We need the threaded housing of an M30 proximity sensor, 100,000 a year. It screens the coil inside sideways at 580 kHz. Distances run back from the sensing face.

- Outside: M30 x 1.5, through a 30.5 mm hole. Two 6 mm nuts clamp a 10 mm bracket and a 2.9 mm washer. The front nut starts at 1 mm; allow 10 mm of adjustment. 150 Nm on a nut pulls 25 kN between them. A spanner must hold it near its rear.
- Front: a plastic cup, its rim 26.7 x 1, flush, 0.05 tight; body 24.7 to 11 mm, ribs 25.2, 0.2 tight.
- Rear: a plug shell from 38 (its stop) to 43 mm. It is 26.05 across, 0.05 tight, with a 1 mm O-ring in a 24.4 groove. Its cable may pull 100 N, back or sideways, at 98 mm.

Expect coolant, 1 m of water, -25 to +70 °C.

The 25 kN between the nuts sets the wall. A 25 mm bore under the 28.16 thread root leaves 132 mm², so 190 MPa. Hard-drawn C360 brass tube yields at about 310 MPa and conducts well enough to screen the coil. It is turned, threaded, milled and nickel plated.

The front seat is 26.65 across but only 1 mm deep, like the cup's rim. Carried along the cup's 11 mm, it would leave 65 mm² and 385 MPa, and the brass would yield.

At the rear, a 26 mm seat 5 mm deep ends in a step that stops the plug shell. Its mouth opens to 26.5, so the O-ring, 26.4 across in its groove, slides in.

Full thread runs from 1 to 37.9 mm; the clamped stack and its adjustment need 34.9. Behind it is a plain 27.8 band. Spanner flats 28 across start at 31 and leave 1.5 mm over the bore. With the sensor fully forward, the rear nut has 4.9 of its 6 mm on them, so 150 Nm there must be tested.

The part in FreeCAD (millimetres):

```python
"""Barrel."""

import FreeCAD as App
import Part
from FreeCAD import Vector

THREAD_D = 30
THREAD_L = 39
THREAD_CHAMFER = 1
BARREL_L, BAND_D, EDGE = 43, 27.8, 0.2
FLATS, FLATS_FROM = 28, 31
FACE_SEAT_D = 26.65  # only as deep as the face is thick, so that the whole thread has the wall that the nuts' torque needs
BORE_D, SHELL_SEAT_D, SHELL_SEAT_L = 25, 26, 5
LEAD_IN, LEAD_IN_L = 0.25, 0.7  # eases the O-ring and the cup in
CUP_FLOOR = 1
SHELL_AT = BARREL_L - SHELL_SEAT_L


def half(points):
    """The corners of a half section, from (diameter, z)."""
    return [Vector(d / 2, 0, z) for d, z in points]


BARREL_OUTSIDE = [(THREAD_D - 2 * THREAD_CHAMFER, 0), (THREAD_D, THREAD_CHAMFER), (THREAD_D, THREAD_L - (THREAD_D - BAND_D) / 2),
                  (BAND_D, THREAD_L), (BAND_D, BARREL_L - EDGE), (BAND_D - 2 * EDGE, BARREL_L)]
CUP_SEAT = [(FACE_SEAT_D, 0), (FACE_SEAT_D, CUP_FLOOR), (BORE_D + 2 * LEAD_IN, CUP_FLOOR), (BORE_D, CUP_FLOOR + LEAD_IN_L)]
SHELL_SEAT = [(BORE_D, SHELL_AT), (SHELL_SEAT_D, SHELL_AT), (SHELL_SEAT_D, BARREL_L - LEAD_IN_L), (SHELL_SEAT_D + 2 * LEAD_IN, BARREL_L)]

corners = half(CUP_SEAT + SHELL_SEAT + BARREL_OUTSIDE[::-1])
section = Part.Face(Part.makePolygon(corners + corners[:1]))
barrel = section.revolve(Vector(0, 0, 0), Vector(0, 0, 1), 360)
for y in (-THREAD_D, FLATS / 2):  # spanner flats
    barrel = barrel.cut(Part.makeBox(2 * THREAD_D, THREAD_D - FLATS / 2, BARREL_L, Vector(-THREAD_D, y, FLATS_FROM)))

result = barrel
Part.show(result)
```
